A truck's drive unit hangs from a slewing bearing and is turned by a servo through this gear. Heights are from the top of the gear case's lid; the centre is the steering axis.

- The lid is flat, with eight M8 threads on a 182 mm circle. Part of the lid reaches out to 159 mm from the axis and passes under the servo's pinion.
- The slewing bearing's inner ring sits at 25 mm height. It has a 160 mm bore and matching screw holes. Its outer ring, which stands still, starts at 26 mm and is 256 mm across.
- The pinion has 17 teeth of module 3 and is 22 mm wide, from 4 to 26 mm height, 160.5 mm from the axis.
- The motor, 150 mm across, passes up through the middle.

Steering takes up to 500 N m, over 90 degrees each way. Greased, indoors, 150 a year.

One ring does three jobs here: gear, spacer between lid and bearing, and centring for the bearing.

The centre distance gives the teeth: 2 x 160.5 / 3 - 17 = 90. At 500 N m the tooth force is 500 / 0.135 = 3.7 kN. C45 with hardened teeth suits that, at slow speed under grease. The blank is turned from a rolled ring, which wastes little steel on so large a bore, and is then hobbed.

The teeth fill only the upper 20 mm. The lowest 5 mm is a plain 200 mm disc, since the teeth have to meet a pinion that runs 4 mm above the lid. The top face, at 25 mm, carries the inner ring and clears the fixed outer ring by 1 mm.

A 4 mm high spigot of 159.8 mm centres the bearing's bore. The gear's own bore is 154 mm, 2 mm clear of the motor all round. Eight 9 mm holes let the bearing's screws clamp bearing, gear and lid together.

The model, in build123d:

```python
"""Ring gear."""

import math
from functools import cache
from build123d import *

SIDES = (-1, 1)  # the two flanks of a tooth
UP = (0, 0, 1)
ON_BASE = (Align.CENTER, Align.CENTER, Align.MIN)
CLEAR = {3: 3.4, 4: 4.5, 5: 5.5, 6: 6.6, 8: 9, 10: 11, 12: 13.5, 14: 15}
CASE_R = 100
RING_MODULE = 3
RING_TEETH = 90
RING_H = 25
RING_RELIEF = 5
RING_BORE = 154
SLEW_BORE = 160
SLEW_INNER_PCD = 182
SLEW_SCREWS = 8
BACKLASH = 0.07  # of the module


def polar(radius, angle):
    return radius * math.cos(math.radians(angle)), radius * math.sin(math.radians(angle))


def circle_of(diameter, count, start=0):
    return [polar(diameter / 2, start + 360 * k / count) for k in range(count)]


def outline(*corners):
    """A sketch through corners (u, v), or (u, v, radius) where one is rounded."""
    area = sum(a[0] * b[1] - a[1] * b[0] for a, b in zip(corners, corners[1:] + corners[:1]))
    with BuildSketch() as sketch:
        Polygon(*[c[:2] for c in (corners if area > 0 else corners[::-1])], align=None)
        for u, v, *radius in corners:
            if radius and radius[0]:
                fillet(sketch.vertices().sort_by_distance((u, v, 0))[0], radius[0])
    return sketch.sketch


def spin(*corners):
    """Revolves a section of (radius, z) corners about z."""
    revolve(Plane.XZ * outline(*corners), Axis.Z)


def disc(diameter, z0, z1, at=(0, 0), mode=Mode.ADD):
    with Locations((*at, z0)):
        Cylinder(diameter / 2, z1 - z0, align=ON_BASE, mode=mode)


def drill(diameter, depth, places, point=False):
    """Holes down the z axis of each place; a blind one ends in the drill's point."""
    with Locations(*places):
        Cylinder(diameter / 2, depth, align=(Align.CENTER, Align.CENTER, Align.MAX), mode=Mode.SUBTRACT)
        if point:
            with Locations((0, 0, -depth)):
                Cone(0, diameter / 2, 0.3 * diameter, align=(Align.CENTER, Align.CENTER, Align.MAX), mode=Mode.SUBTRACT)


def gear_outline(module, teeth):
    """Involute teeth of 20 degrees, the first on +x."""
    pitch_r, pressure = module * teeth / 2, math.radians(20)
    base, root, tip = pitch_r * math.cos(pressure), pitch_r - 1.25 * module, pitch_r + module

    def half(r):
        roll = math.acos(min(base / r, 1))
        return math.degrees((math.pi - BACKLASH) / (2 * teeth) + math.tan(pressure) - pressure - math.tan(roll) + roll)

    start, edges = max(base, root), []
    radii = [start + (tip - start) * f for f in (0, 0.1, 0.3, 0.6, 1)]
    for k in range(teeth):
        middle, step = 360 * k / teeth, 360 / teeth
        for s in SIDES:
            edges.append(Edge.make_spline([Vector(polar(r, middle + s * half(r))) for r in radii]))
            if start > root:
                edges.append(Edge.make_line(polar(root, middle + s * half(start)), polar(start, middle + s * half(start))))
        edges.append(Edge.make_three_point_arc(*[polar(tip, middle + s * half(tip)) for s in (-1, 0, 1)]))
        edges.append(Edge.make_three_point_arc(*[polar(root, middle + a) for a in (half(start), step / 2, step - half(start))]))
    return Face(Wire(edges))


SLEW_INNER_SCREWS = circle_of(SLEW_INNER_PCD, SLEW_SCREWS)


@cache
def make_ring_gear():
    with BuildPart() as gear:
        extrude(Plane.XY.offset(RING_RELIEF) * gear_outline(RING_MODULE, RING_TEETH), RING_H - RING_RELIEF, dir=UP)
        disc(2 * CASE_R, 0, RING_RELIEF)
        spin((0, RING_H), (SLEW_BORE / 2 - 0.1, RING_H), (SLEW_BORE / 2 - 0.1, RING_H + 3.5), (SLEW_BORE / 2 - 0.6, RING_H + 4), (0, RING_H + 4))
        disc(RING_BORE, 0, RING_H + 4, mode=Mode.SUBTRACT)
        drill(CLEAR[8], RING_H, [(x, y, RING_H) for x, y in SLEW_INNER_SCREWS])
    return gear.part


result = make_ring_gear()
```
